One eyepiece of a binocular microscope must move along its axis to suit the user's eye.

Datum: z = 0 at the shoulder (30 mm across) of the fixed tube that this part screws onto.

- Fixed tube: neck of 25.8 mm from z = 0 to 9, then an M28 x 1.5 thread to its end at 14.5. Its bore is 23.6 mm from z = 6.5 up.
- Eyepiece: barrel 23.15 mm, 18 mm long, slip fit; its rim rests on this part's top, at z = 29 in the middle setting, level with the other eye.
- Travel: at least 2.5 mm either way, with stops at both ends. It must not come off in use.
- Show the setting, so that a user can find it again.
- Torque: 30 to 40 N mm, from a greased thread.
- Finger grip near the top. No bright surfaces.

The maker needs 20,000 a year.

The eyepiece must stay in line while it moves, so bore and thread are cut on one axis. The tube is turned from 6061 and black anodised.

It runs from z = 3 to 29. Downward, its end meets the shoulder after 3 mm. Upward, an M2 set screw through the skirt at z = 5 reaches into the neck and meets the start of the thread, also after 3 mm. The thread is 8 mm long, and at the lowest setting 2.5 mm of it still engages.

The upper 11.5 mm is bored to 23.2 mm and guides the eyepiece. The rest of its barrel hangs free in the fixed tube.

The skirt is 32.2 mm across, which leaves 2 mm of wall for the set screw. The top widens to 34 mm with a straight knurl, where 40 N mm needs only 2.4 N. Twelve marks round the lower edge divide a turn into steps of 1.5/12 = 0.125 mm. If they were all alike, a user could only count them from the lower stop, up to 6/0.125 = 48 of them. So they are numbered 0 to 11, in figures 2 mm high above them, and only whole turns are counted from the lower stop, four at most. The figures have their feet toward the eyepiece, because the user looks down on them from that end, and upside down a 6 would pass for a 9. Marks and figures are filled with matt white paint, to show on the black.

The marks are read against an index, which the fixed tube lacks. Its designer is asked for a white line 0.7 mm wide across the rim of the shoulder. It is to be marked after that tube is fixed in the microscope, so that it faces up. Without this line the setting cannot be read.

The model, in CadQuery:

```python
"""Diopter tube. The fixed tube's shoulder, z = 0 in the brief, is at z = 108.5 here."""

from math import pi
import cadquery as cq

OCULAR = 23.2  # standard eyepiece bore
TUBE_TOP = 137.5
START = 111.5

outer = [(32.2 / 2, START), (32.2 / 2, 130), (34 / 2, 130), (34 / 2, 136.5), (32 / 2, TUBE_TOP)]
inner = [
    (28.2 / 2, START), (28.2 / 2, 115),
    (28 / 2, 115), (28 / 2, 123),  # thread, drawn smooth
    (28.4 / 2, 123), (28.4 / 2, 126),
    (OCULAR / 2, 126), (OCULAR / 2, TUBE_TOP),
]
tube = (
    cq.Workplane("XZ")
    .polyline(outer + inner[::-1])
    .close()
    .revolve(360, (0, 0, 0), (0, 1, 0))
)

# M2 tapped hole through the wall
DIOPTER_TAP = (
    cq.Workplane("XZ", origin=(0, -13, 113.5))
    .circle(2 / 2)
    .extrude(4)
)

# a straight knurl of 0.8 pitch on the widest step: 90 degree grooves, 0.2 deep
r = 34 / 2
knurls = (
    cq.Workplane("XY", origin=(0, 0, 130))
    .polarArray(r + 0.1, 0, 360, round(2 * pi * r / 0.8))
    .polygon(4, 0.6)
    .extrude(136.5 - 130)
)

DIOPTER_TICKS = (
    cq.Workplane("XY", origin=(0, 0, START))
    .polarArray(16.45, 15, 360, 12)
    .circle(1 / 2)
    .extrude(114.3 - START)
)

# figures 0 to 11 above the marks, 2 high and 0.2 deep, with their feet toward the eyepiece;
# the reading grows as the tube is screwed up. Each stroke joins two of a digit's six corners.
CORNERS = [(-0.45, 0.85), (0.45, 0.85), (-0.45, 0), (0.45, 0), (-0.45, -0.85), (0.45, -0.85)]
STROKES = [
    "01 15 45 04", "15", "01 13 23 24 45", "01 15 45 23", "02 23 15",
    "01 02 23 35 45", "01 04 45 35 23", "01 15", "01 15 45 04 23", "01 15 45 02 23",
]
figures = cq.Workplane("XY")
for number in range(12):
    figure = cq.Workplane(cq.Plane((32.2 / 2 - 0.2, 0, 116), (0, -1, 0), (1, 0, 0)))
    for place, digit in enumerate(str(number)):
        shift = 1.5 * (place - (len(str(number)) - 1) / 2)
        for a, b in STROKES[int(digit)].split():
            (x0, y0), (x1, y1) = CORNERS[int(a)], CORNERS[int(b)]
            figure = (
                figure.moveTo(shift + (x0 + x1) / 2, (y0 + y1) / 2)
                .rect(abs(x1 - x0) + 0.3, abs(y1 - y0) + 0.3)
                .extrude(0.5)
            )
    figures = figures.union(figure.rotate((0, 0, 0), (0, 0, 1), 15 - 30 * number))

result = tube.cut(DIOPTER_TAP).cut(knurls).cut(DIOPTER_TICKS).cut(figures)
```
